Design the door in a toy insect's belly that shuts in three LR44 cells. EN 62115 applies: it opens only with a tool, and the screw stays with the door.

Datum: the middle of the cells' common axis, which runs across the body.

- Cells are 11.6 mm in diameter, with centres 5.4 mm apart. They must not drop when the toy is shaken.
- Opening: 13.4 mm fore and aft, centred, by 19.9 mm across.
- The belly's skin is curved. On the midline it lies 11.2 mm below the datum at the door's front edge and 7.3 mm at the rear. Raised rings cross it 5 mm ahead and 3 mm behind.
- In front, the body's skin can hold an edge: its inner face is about 10 mm below the datum, with a gap 6.9 mm wide, in which the skin starts 7.5 mm ahead of the datum.
- Behind, an M2 screw with a 1.5 mm neck, 3.2 mm long, enters a nut 10.2 mm from the datum. The body's face there is 2.9 mm below the datum, in a recess 6.9 mm wide.

120,000 a year.

One screw is enough if the other end hooks in. A tongue 6.4 mm wide and 1.1 mm thick slips behind the body's skin in front, the door swings up, and a tab at the rear takes the screw.

The tab's hole is 1.7 mm. The M2 thread is wound through it once; after that the 1.5 mm neck turns freely and the thread cannot drop back out. The tab is 1.2 mm thick, which leaves 2 mm of neck for backing out.

The plate follows the belly's curve at 1.1 mm thick and carries the two rings across, so the shut door blends into the belly; only its seam, the tongue's gap in front and the screw's recess behind still show. It is 0.2 mm smaller than its opening on every side.

Three ribs inside, one under each cell, are hollowed to the cells' curve and stop 0.15 mm short of them. They keep the cells in line without pushing the door open. ABS moulds all this in one piece, with the parting stepped up to tongue and tab.

CAD program (CadQuery, mm):

```python
"""Cell door. x runs to the rear and z up; the brief's datum is at x = 22, y = 0, z = 17."""

import math
import cadquery as cq

DRAFT = 1
SKIN_DRAFT = 3
WALL = 1.4
BODY = [(-82, 5, 44.5, 53.6, 49.5), (-79.5, 6.2, 44, 54.6, 49.4), (-76, 6.7, 43.9, 54.9, 48.2), (-71, 6.6, 42.8, 53.8, 45.9),
        (-63, 5.7, 38.4, 50.2, 41.6), (-55, 5.4, 32.4, 45.3, 36.4), (-47, 5.9, 26.4, 39.8, 32.4), (-41, 7.5, 20.8, 36.2, 29.8),
        (-37.5, 9.1, 15.6, 34.9, 27.9), (-34, 11, 13, 34.8, 26), (-26, 15, 7.6, 36.2, 23.3), (-15, 18.1, 4.3, 37.5, 22.3),
        (-4, 18.6, 4, 37.5, 22.3), (8, 17.5, 4.4, 36.5, 22.3), (20, 15.5, 7, 34.5, 22.5), (32, 12.5, 11, 31.5, 22.8),
        (42, 8.1, 16, 28.4, 23), (46, 5, 19, 26.6, 23), (48, 2.4, 21.2, 24.8, 23)]
BELLY_FULLNESS = 2.25
BELLY_RINGS = [11, 17, 25, 33, 39, 44]
CAPTIVE_HOLE_D = 1.7
FLOOR = 1.2
CELL_D = 11.6
CELL_H = 5.4
BAY, BAY_WALLS, BAY_AT = (12.1, 18.6), (1.3, 1.6), (22, 17)  # across and along three LR44; side and end wall; x and z
DOOR_T, DOOR_LEDGE, DOOR_GAP, DOOR_SCREW, DOOR_TAB_W = 1.1, 0.65, 0.2, (32.2, 12.9), 6.4


def between(rows, x):
    """The row at x, on curves that pass through the given rows and never overshoot them."""
    rates = [[(v - u) / (b[0] - a[0]) for u, v in zip(a, b)] for a, b in zip(rows, rows[1:])]
    slopes = [rates[0], *([2 * p * q / (p + q) if p * q > 0 else 0 for p, q in zip(a, b)] for a, b in zip(rates, rates[1:])), rates[-1]]
    k = min(max(sum(r[0] <= x for r in rows) - 1, 0), len(rows) - 2)
    h = rows[k + 1][0] - rows[k][0]
    t = (x - rows[k][0]) / h
    return [(1 + 2 * t) * (1 - t) ** 2 * a + t * (1 - t) ** 2 * h * p + t * t * (3 - 2 * t) * b + t * t * (t - 1) * h * q
            for a, b, p, q in zip(rows[k], rows[k + 1], slopes[k], slopes[k + 1])]


def lengths(points):
    """The distance along the points from the first to each."""
    run = [0]
    for a, b in zip(points, points[1:]):
        run.append(run[-1] + math.dist(a, b))
    return run


def even(rows, count):
    """So many rows at even steps along the outline, for a loft without bulges."""
    run = lengths(rows)
    table = [(s, *r) for s, r in zip(run, rows)]
    return [between(table, run[-1] * k / (count - 1))[1:] for k in range(count)]


def arch_point(half, crown, rim, fullness, angle):
    """(y, z) on a section's arch, so many degrees from its crown; the flanks lean in by the skin's draft."""
    rise, reach = (abs(f(math.radians(angle))) ** (2 / fullness) for f in (math.cos, math.sin))
    lean = math.tan(math.radians(SKIN_DRAFT)) * abs(crown - rim)
    return math.copysign((half - lean * rise) * reach, angle), rim + (crown - rim) * rise


def arch(x, half, crown, rim, fullness):
    """One section of a half shell, carried on past its rim."""
    past = 0.38 * (rim - crown)
    foot = (half + math.tan(math.radians(SKIN_DRAFT)) * abs(past), rim + past)
    fine = [(-foot[0], foot[1]), *(arch_point(half, crown, rim, fullness, a) for a in range(-90, 91, 2)), foot]
    run = lengths(fine)
    points = []
    for k in range(19):
        s = run[-1] * k / 18
        i = min(sum(r <= s for r in run) - 1, len(run) - 2)
        points.append(cq.Vector(x, *(u + (v - u) * (s - run[i]) / (run[i + 1] - run[i]) for u, v in zip(fine[i], fine[i + 1]))))
    return cq.Wire.assembleEdges([cq.Edge.makeSpline(points, parameters=list(range(19))), cq.Edge.makeLine(points[-1], points[0])])


def half_skin(rows, fullness, inset, start, end, count):
    """A smooth solid through rows (x, half width, crown, rim) from x = start to end, lying inset under the skin."""
    sections = []
    for x, *_ in even([between(rows, start), *(r for r in rows if start + 0.5 < r[0] < end - 0.5), between(rows, end)], count):
        (_, half, crown, rim), ahead = between(rows, x), between(rows, x + 0.01)
        side, top = (inset * min(math.hypot(1, (b - a) / 0.01), 1.45) for a, b in zip((half, crown), ahead[1:]))
        sections.append(arch(x, half - side, crown - math.copysign(top, crown - rim), rim, fullness))
    return cq.Solid.makeLoft(sections)


def rod(path, seam, step=2.5):
    """A round rod along points (x, y, z, thickness)."""
    rows = even(path, max(5, round(sum(math.dist(a, b) for a, b in zip(path, path[1:])) / step)))
    line = cq.Edge.makeSpline([cq.Vector(*r[:3]) for r in rows], parameters=list(range(len(rows))))
    sections = []
    for k, r in enumerate(rows):
        plane = cq.Plane(tuple(r[:3]), seam, line.tangentAt(k, mode="parameter"))
        sections.append(cq.Workplane(plane).circle(r[3] / 2).val())
    return cq.Solid.makeLoft(sections)


def block(xs, ys, z0, z1):
    """A straight block over xs and ys, from z0 to z1."""
    return cq.Workplane(origin=(xs[0], ys[0], z0)).box(xs[1] - xs[0], ys[1] - ys[0], z1 - z0, centered=False)


def span(middle, size):
    return middle - size / 2, middle + size / 2


BAY_X = span(BAY_AT[0], BAY[0])
DOOR_X, DOOR_Y = span(BAY_AT[0], BAY[0] + 2 * DOOR_LEDGE), span(0, BAY[1] + 2 * DOOR_LEDGE)
PLATE_X, PLATE_Y = ((low + DOOR_GAP, high - DOOR_GAP) for low, high in (DOOR_X, DOOR_Y))
TONGUE_X, TONGUE_Z = BAY_X[0] - BAY_WALLS[0] - 1.2, 7.3


def belly(inset=0.0):
    rows = [(x, half, low, seam) for x, half, low, _, seam in BODY]
    return half_skin(rows, BELLY_FULLNESS, inset, BODY[0][0] + inset, BODY[-1][0] - 1.6 * inset, 50)


def ring(x, d=1.0, sunk=0.25):
    """A soft ridge across the belly."""
    _, half, low, _, seam = between(BODY, x)
    path = [(x, *arch_point(half - sunk, low + sunk, seam, BELLY_FULLNESS, a), d) for a in (-90, *range(-84, 85, 7), 90)]
    return rod([(*path[0][:2], seam + 0.7, d), *path, (*path[-1][:2], seam + 0.7, d)], (1, 0, 0), min(half / 6, 2))


def make_cell_door():
    xs, ys = PLATE_X, PLATE_Y
    tab, (screw_x, seat) = span(0, DOOR_TAB_W), DOOR_SCREW

    # plate, with the belly's rings across it
    skin = cq.Workplane(obj=belly())
    for x in BELLY_RINGS:
        if xs[0] < x < xs[1]:
            skin = skin.union(ring(x), clean=False)
    door = skin.intersect(block(xs, ys, 0, 20)).cut(belly(DOOR_T))

    # ribs under the cells, and roots for the tongue and the screw tab
    grow = 13 * math.tan(math.radians(DRAFT))
    cells = cq.Workplane("XZ", origin=(BAY_AT[0], 0, BAY_AT[1])).circle((CELL_D + 0.3) / 2).extrude(BAY[1] / 2, both=True)
    ribs = (
        cq.Workplane(origin=(BAY_AT[0], 0, 0))
        .rarray(1, CELL_H, 1, 3)
        .rect(6.4 + 2 * grow, 1 + 2 * grow)
        .extrude(13, taper=DRAFT)
        .cut(cells)
    )
    roots = block((xs[0], xs[0] + FLOOR), tab, 0, TONGUE_Z + DOOR_T).union(block((xs[1] - FLOOR, xs[1]), tab, 0, seat + FLOOR))
    door = door.union(ribs.union(roots).intersect(belly(WALL / 2)))

    # tongue and screw tab
    door = door.union(block((TONGUE_X, xs[0]), tab, TONGUE_Z, TONGUE_Z + DOOR_T))
    door = door.union(block((xs[1], screw_x + 2.2), tab, seat, seat + FLOOR))
    return door.cut(cq.Workplane(origin=(screw_x, 0, seat)).circle(CAPTIVE_HOLE_D / 2).extrude(FLOOR))


result = make_cell_door()
```
